In each pod of a toy quadcopter one part holds the motor and the rotor shaft's bearings. Datum: the rotor axis and the body's seam.

- Gear centres: 13.0 mm, the motor inboard. They may open by less than 0.13 mm in damp or heat.
- Motor: 8.5 × 20 mm, shaft down, front face 9 mm below the seam. Its fitted pinion is 5.04 mm across. It gives off up to 4 W for short times and is pushed in by thumb.
- Two bronze bushes for the 1.96 mm rotor shaft, 4 mm outside and 2.5 mm long: one from 10.2 mm below the seam upward, one with its top 6.8 mm above.
- Body: posts end 1.5 mm below the seam and bosses 0.4 mm below, 3.8 mm inboard and 7.3 mm to either side, with 1.7 mm screws through both. A deck 9 to 10 mm below has holes of 6.1 mm on the axis and 10.7 mm at the motor.
- Lift 0.75 N, torque 9.7 mN m.
- 800,000 a year.

The gear centres come first, so one moulding carries both seats and no joint lies between them. Glass-filled PBT takes up little water and stays stiff beside a warm motor. Nylon could swell 1%, which is the whole 0.13 mm.

A plate 1.1 mm thick fills the gap between posts and bosses. A 6 mm tube and a 10.6 mm socket stand through it, joined below by a 1 mm rib.

Smooth press fits would need closer bores than moulding gives at this volume, so ribs do the gripping. Six small ones crush around each bush. Three in the socket stand 0.06 mm under the motor's diameter, and the wall springs between them, which lets a thumb push the motor home. Two slits at the top free the wall further and let air to the can.

The socket's floor stops the motor's face, and its 5.6 mm hole lets the pinion through. Between the bushes the bore narrows to about 3 mm, which gives each bush a shoulder and clears the shaft.

CAD program (FreeCAD, mm):

```python
"""Motor carrier. Motor socket and shaft tube on one plate, which sets the mesh. Glass-filled polyester: neither damp nor the motor's heat opens it."""

import math
import FreeCAD as App
import Part
from FreeCAD import Vector

DECK = -9
CLEAR = 1.9
RIB = 1
MODULE = 0.4
PINION_TEETH = 10
GEAR_TEETH = 55
MOTOR_AT = -MODULE * (PINION_TEETH + GEAR_TEETH) / 2
MOTOR_D = 8.5
MOTOR_FACE = -9
BUSH_D = 4
BUSH_LENGTH = 2.5
BUSH_Z = (-10.2, 4.3)
TUBE_D, SOCKET_D, SOCKET_TOP = 6, 10.6, 3.5
CARRIER_Z, CARRIER_PLATE, CARRIER_SCREWS = -1.5, 1.1, ((-3.8, 7.3), (-3.8, -7.3))  # these screws tie both shells together through the carrier
MOTOR_GRIP = 0.06
BUSH_GRIP = 0.05
MOTOR_RIBS, BUSH_RIBS = 3, 6  # the socket's wall springs between its ribs, so a thumb pushes the motor in
ORIGIN, X_AXIS, Z_AXIS = Vector(0, 0, 0), Vector(1, 0, 0), Vector(0, 0, 1)


def post(d, low, high, draft=0.6):
    """A round boss, pin or hole, d across at its top, that widens downward by its draft."""
    bottom = d / 2 + (high - low) * math.tan(math.radians(draft))
    return Part.makeCone(bottom, d / 2, high - low, Vector(0, 0, low))


def block(x, y, z, draft=0.6):
    """A rib, pad or window between those limits that narrows from z[0] toward z[1]."""
    def outline(height, inset):
        x0, x1 = min(x) + inset, max(x) - inset
        y0, y1 = min(y) + inset, max(y) - inset
        corners = [(x0, y0), (x1, y0), (x1, y1), (x0, y1), (x0, y0)]
        return Part.makePolygon([Vector(px, py, height) for px, py in corners])

    inset = abs(z[1] - z[0]) * math.tan(math.radians(draft))
    return Part.makeLoft([outline(z[0], 0), outline(z[1], inset)], True, True)


def about(middle, width):
    return middle - width / 2, middle + width / 2


def crush_ribs(count, d, grip, r, length, lead_in):
    """Straight ribs of radius r that grip a part of diameter d, the first on +x; they stand on z = 0 and taper at their tops."""
    at = (d - grip) / 2 + r
    rib = Part.makeCylinder(r, length, Vector(at, 0, 0)).fuse(Part.makeCone(r, r / 4, lead_in, Vector(at, 0, length)))
    return Part.makeCompound([rib.rotated(ORIGIN, Z_AXIS, i * 360 / count) for i in range(count)])


def turned(points, x=0):
    """A solid of revolution about the upright axis at x, from (radius, z) points."""
    profile = [Vector(x + r, 0, z) for r, z in points]
    face = Part.Face(Part.makePolygon(profile + profile[:1]))
    return face.revolve(Vector(x, 0, 0), Z_AXIS, 360)


top, low = CARRIER_Z + CARRIER_PLATE, MOTOR_FACE - 1
corners = [(0.8, 0), CARRIER_SCREWS[0], (MOTOR_AT, 0), CARRIER_SCREWS[1], (0.8, 0)]
outline = Part.Face(Part.makePolygon([Vector(x, y, CARRIER_Z) for x, y in corners]))
plate = outline.makeOffset2D(2).extrude(Vector(0, 0, CARRIER_PLATE))

bodies = []
for x, d, high in ((0, TUBE_D, BUSH_Z[1] + BUSH_LENGTH - 0.2), (MOTOR_AT, SOCKET_D, SOCKET_TOP)):
    for body in (post(d, low, CARRIER_Z, -0.6), post(d - 0.05, CARRIER_Z, high)):
        bodies.append(body.rotated(ORIGIN, Z_AXIS, 90).translated(Vector(x, 0, 0)))
bodies.append(block((MOTOR_AT + MOTOR_D / 2, -1.5), about(0, RIB), (CARRIER_Z, DECK + 1)))
carrier = plate.multiFuse(bodies).removeSplitter()

seat, waist = BUSH_D / 2 + 0.04, BUSH_D / 2 - 0.45
carrier = carrier.cut(turned([
    (0, low), (seat + 0.15, low), (seat, low + 0.3), (seat, BUSH_Z[0] + BUSH_LENGTH),
    (waist, BUSH_Z[0] + BUSH_LENGTH), (waist - 0.07, CARRIER_Z + 2), (waist, BUSH_Z[1]), (seat, BUSH_Z[1]),
    (seat, BUSH_Z[1] + BUSH_LENGTH - 0.5), (seat + 0.15, BUSH_Z[1] + BUSH_LENGTH - 0.2), (0, BUSH_Z[1] + BUSH_LENGTH - 0.2),
]))
bore = MOTOR_D / 2 + 0.04
carrier = carrier.cut(turned([
    (0, low), (2.8, low), (2.8, MOTOR_FACE), (bore, MOTOR_FACE),
    (bore + 0.12, SOCKET_TOP - 0.3), (bore + 0.3, SOCKET_TOP), (0, SOCKET_TOP),
], MOTOR_AT))

motor_ribs = crush_ribs(MOTOR_RIBS, MOTOR_D, MOTOR_GRIP, 0.4, SOCKET_TOP - MOTOR_FACE - 1.5, 1)
bush_ribs = crush_ribs(BUSH_RIBS, BUSH_D, BUSH_GRIP, 0.4, BUSH_LENGTH - 0.9, 0.4)
carrier = carrier.multiFuse([
    motor_ribs.translated(Vector(MOTOR_AT, 0, MOTOR_FACE)),
    bush_ribs.translated(Vector(0, 0, BUSH_Z[1])),
    bush_ribs.rotated(ORIGIN, X_AXIS, 180).translated(Vector(0, 0, BUSH_Z[0] + BUSH_LENGTH)),
]).removeSplitter()

carrier = carrier.cut(block(about(MOTOR_AT, 2.4), about(0, SOCKET_D + 2), (SOCKET_TOP + 1, top + 0.3), 2))  # slits: the socket springs, and the can cools
for x, y in CARRIER_SCREWS:
    carrier = carrier.cut(Part.makeCylinder(CLEAR / 2, CARRIER_PLATE + 2, Vector(x, y, CARRIER_Z - 1)))

result = carrier.removeSplitter()
Part.show(result)
```
